Between a balance's pan and its carrier sits a cup that also holds ballast. Heights count from the knife edge on the pan's axis. The carrier offers a flat disc, 24.6 mm across, at -19.5 with a central M5 thread. The pan's hub is a steel ring of 51.4 mm outside diameter and 1.5 mm wall, ending at +17.5 and held by an M3 screw from the side at +22. Ballast 20 mm across and up to 30 mm high stands inside under the M5 screw. The cup passes through a 38 mm opening in the beam, which flares from +3.5 to 79 mm at +21.5 and rocks 1.2 degrees about an axis 66 mm away. The tip of the beam's zero knob comes into this opening from the side at -5, up to 14.6 mm from the pan's axis. The pan carries 26 N, at worst 75 mm off centre. Quantity: 10,000 a year.

The part is narrow below and wide above, with a ledge inside. That draws straight out of a mould, so I make it in ABS, coloured through, with a 2.2 mm wall.

The neck is 28 mm across, which leaves 5 mm to the wall of the beam's opening and room for the ballast inside. The zero knob's tip, screwed right in, comes within 0.7 mm of the neck. Rocking takes 0.1 mm of that and the M5 screw's play in its hole 0.25 mm, which leaves about 0.3 mm, so the neck can't be any wider. Above the neck the cup widens to 56.4 mm, following the flare. The hub drops into a bore of 51.7 to 52 mm and is carried by a ledge at +17.5, 1.65 mm wide, just more than the hub's wall.

The floor has a 5.5 mm hole, so one M5 screw clamps ballast and cup to the carrier. The 3.4 mm side hole is drilled afterwards, which saves a slide in the mould.

The worst load bends the neck with 26 x 75 = 1950 N mm. On its 1070 mm³ section modulus that is 1.8 MPa, so plastic will do.

CAD program (OpenSCAD, mm):

```openscad
// Cup.

$fn = 96;

SCREW_HOLE = 3.4;
SEAT_Z = -19.5;
CUP_R = 28.2;
CUP_NECK_R = 14;
CUP_TOP = 27.5;
CUP_WALL = 2.2;
CUP_LEDGE = 17.5;
CUP_SCREW_Z = 22;
BALLAST_BORE = 5.5;
eps = 0.01;

// A solid of revolution about z through [radius, z] or [radius, z, corner radius].
module turned(profile) {
    rotate_extrude($fn = 192)
        polygon(outline(profile));
}

// A closed outline through [x, y] or [x, y, corner radius].
function outline(points) =
    let (n = len(points))
    [for (i = [0 : n - 1])
        let (p = points[i])
        each len(p) == 2
            ? [p]
            : fillet(xy(points[(i + n - 1) % n]), xy(p), xy(points[(i + 1) % n]), p[2])];

function xy(p) = [p[0], p[1]];

function unit(v) = v / norm(v);

// The arc of radius r that rounds corner p between its neighbours a and b.
function fillet(a, p, b, r) =
    let (
        u = unit(a - p),
        v = unit(b - p),
        half = acos(u * v) / 2,
        centre = p + unit(u + v) * r / sin(half),
        start = p + u * r / tan(half) - centre,
        from = atan2(start[1], start[0]),
        sweep = -sign(cross(u, v)) * (180 - 2 * half),
        steps = max(4, ceil($fn * abs(sweep) / 360))
    )
    [for (i = [0 : steps])
        let (t = from + sweep * i / steps)
        centre + r * [cos(t), sin(t)]];

function cup_profile(inset) =
    let (r = CUP_R - inset, neck = CUP_NECK_R - inset)
    [
        [0, SEAT_Z + inset],
        [neck - 0.3, SEAT_Z + inset, 0.8],
        [neck, 3 + inset * 0.4, 16 + inset],
        [r - 0.2, 15.3 + inset * 0.45, 1],
        [r, CUP_TOP],
        [0, CUP_TOP],
    ];

module cavity() {
    inside = cup_profile(CUP_WALL);
    r = CUP_R - CUP_WALL;
    turned([
        inside[0],
        inside[1],
        inside[2],
        [r - 1.9, CUP_LEDGE - 2.5],
        [r - 1.8, CUP_LEDGE],
        [r - 0.15, CUP_LEDGE],
        inside[4],
        [r, CUP_TOP + eps],
        [0, CUP_TOP + eps],
    ]);
}

module cup_moulding() {
    difference() {
        turned(cup_profile(0));
        cavity();
        // bore
        translate([0, 0, SEAT_Z - eps])
            cylinder(d = BALLAST_BORE, h = CUP_WALL + 2 * eps);
    }
}

module screw_hole() {
    translate([CUP_R, 0, CUP_SCREW_Z])
        rotate([0, -90, 0])
            cylinder(d = SCREW_HOLE, h = CUP_WALL + 1);
}

difference() {
    cup_moulding();
    screw_hole();
}
```
